Design the support for a junction box behind a robot's elbow. Origin: the middle of a cast pad that faces down; x runs to the rear, y to the side, z up, in mm.

- Pad: 63 along x, 84 along y. It is the only place to fix to.
- Box: aluminium, walls 9 thick, about 4 kg with its wiring. It is held by one face, 260 long (y from -198 to 62) and 67 deep. That face starts at x = 395, z = -4 and slopes down to the rear, 48° off the vertical. The box rises from it.
- The box's weight acts at about x = 471, y = -68.
- When the arm hits its stops, allow 200 N at that point.
- Nothing may stand above the pad's face between pad and box.

300 a year, indoors, weld spatter.

The box hangs far from its only support. From the rear screws to its weight is 453 mm, so 200 N bends the shelf with 91 N m. A flat strip 90 mm wide and 4 thick would see 91,000 / 240 = 380 MPa and stay bent. With a 36 mm flange turned down along one edge, the section modulus rises to about 1,430 mm³ and the stress falls to 64 MPa. Downward is the only free side.

An angle also bends askew, which raises the stress at the flange's edge to 75 MPa. And the weight acts 111 mm to the side of the flange, so it twists the sheet with 22 N m and adds 34 MPa of shear. Together that counts as √(75² + 3 × 34²) = 95 MPa, and S235 yields at 235.

So it is one sheet of 4 mm S235, laser-cut and bent. Four M8 screws hold it to the pad, 35 by 56 mm apart. Toward the box it widens to one side, because the box's middle lies 68 mm off the pad's.

The end bends down by 42° to lie flat on the box's face. It is 175 mm wide, with three M6 screws 70 mm apart into the box's wall. The stiffening flange stops short of this bend, so the two don't meet in the corner.

CAD program (FreeCAD, mm):

```python
"""Box shelf, drawn from the elbow's axis: the middle of the pad's face lies at x = -198.5, y = 0, z = -360."""

import math
import FreeCAD as App
import Part
from FreeCAD import Vector

CLEARANCE = {6: 6.6, 8: 9}
X, Y, Z = Vector(1, 0, 0), Vector(0, 1, 0), Vector(0, 0, 1)


def sin(angle):
    return math.sin(math.radians(angle))


def cos(angle):
    return math.cos(math.radians(angle))


def outline(corners):
    """A face in XY from corners (u, v) or (u, v, radius)."""
    spots, stops, edges = [Vector(c[0], c[1], 0) for c in corners], [], []
    for k, corner in enumerate(corners):
        at = spots[k]
        if len(corner) < 3:
            stops.append((at,))
            continue
        back, on = (spots[k - 1] - at).normalize(), (spots[(k + 1) % len(spots)] - at).normalize()
        radius, half = corner[2], back.getAngle(on) / 2
        leg = radius / math.tan(half)
        crown = at + (back + on).normalize() * (radius / math.sin(half) - radius)
        stops.append((at + back * leg, crown, at + on * leg))
    for k, stop in enumerate(stops):
        if len(stop) == 3:
            edges.append(Part.Arc(*stop).toShape())
        edges.append(Part.makeLine(stop[-1], stops[(k + 1) % len(stops)][0]))
    return Part.Face(Part.Wire(edges))


def plate(corners, place, thickness):
    """An outline drawn out along the z of its place."""
    face = outline(corners)
    face.Placement = place
    return face.extrude(place.Rotation.multVec(Z) * thickness)


def bend(a, b, axis, angle):
    """A bend that begins below the line from a to b, with one thickness as its inner radius."""
    down = Z * -THICKNESS
    face = Part.Face(Part.makePolygon([a, b, b + down, a + down, a]))
    return face.revolve(a + down * 2, axis, angle)


THICKNESS = 4
KEEL = -360  # height of the pad's face, from the elbow's axis
JUNCTION_TILT = 48
JUNCTION_BEND = 90 - JUNCTION_TILT
JUNCTION = App.Placement(Vector(197, -198, KEEL - 4), App.Rotation(Y, JUNCTION_BEND))  # x down the flap, z out of its face
SHELF_WEB = 36  # a flange along the far edge stiffens the shelf
SHELF_KNEE = 197 - 4 / math.tan(math.radians(JUNCTION_BEND))

# The flats are cut back to where their bends begin
KNEE_SETBACK = 2 * THICKNESS * math.tan(math.radians(JUNCTION_BEND) / 2)
WEB_SETBACK = 2 * THICKNESS
knee, web = SHELF_KNEE - KNEE_SETBACK, 45 - WEB_SETBACK

pad = plate([(-230, -45, 6), (40, -45, 40), (150, -140, 20), (knee, -140), (knee, web), (-230, web)],
            App.Placement(Vector(0, 0, KEEL - THICKNESS), App.Rotation()), THICKNESS)

flap = plate([(KNEE_SETBACK, -140), (71.5, -140, 6), (71.5, 35, 6), (KNEE_SETBACK, 35)],
             App.Placement(Vector(SHELF_KNEE - THICKNESS * cos(JUNCTION_TILT), 0, KEEL - THICKNESS * sin(JUNCTION_TILT)),
                           App.Rotation(Y, JUNCTION_BEND)), THICKNESS)
flap_bend = bend(Vector(knee, -140, KEEL), Vector(knee, 35, KEEL), Y, JUNCTION_BEND)

flange = plate([(-230, KEEL - SHELF_WEB, 10), (160, KEEL - SHELF_WEB, 10), (160, KEEL - WEB_SETBACK), (-230, KEEL - WEB_SETBACK)],
               App.Placement(Vector(0, 45, 0), App.Rotation(X, 90)), THICKNESS)
flange_bend = bend(Vector(-230, web, KEEL), Vector(160, web, KEEL), -X, 90)

shelf = pad.multiFuse([flap_bend, flap, flange_bend, flange]).removeSplitter()

holes = [Part.makeCylinder(CLEARANCE[8] / 2, THICKNESS + 2, Vector(x, y, KEEL - THICKNESS - 1))
         for x in (-215, -180) for y in (-28, 28)]
holes += [Part.makeCylinder(CLEARANCE[6] / 2, THICKNESS + 2, JUNCTION.multVec(Vector(42, y, -THICKNESS - 1)), JUNCTION.Rotation.multVec(Z))
          for y in (80, 150, 220)]

result = shelf.cut(holes)
Part.show(result)
```
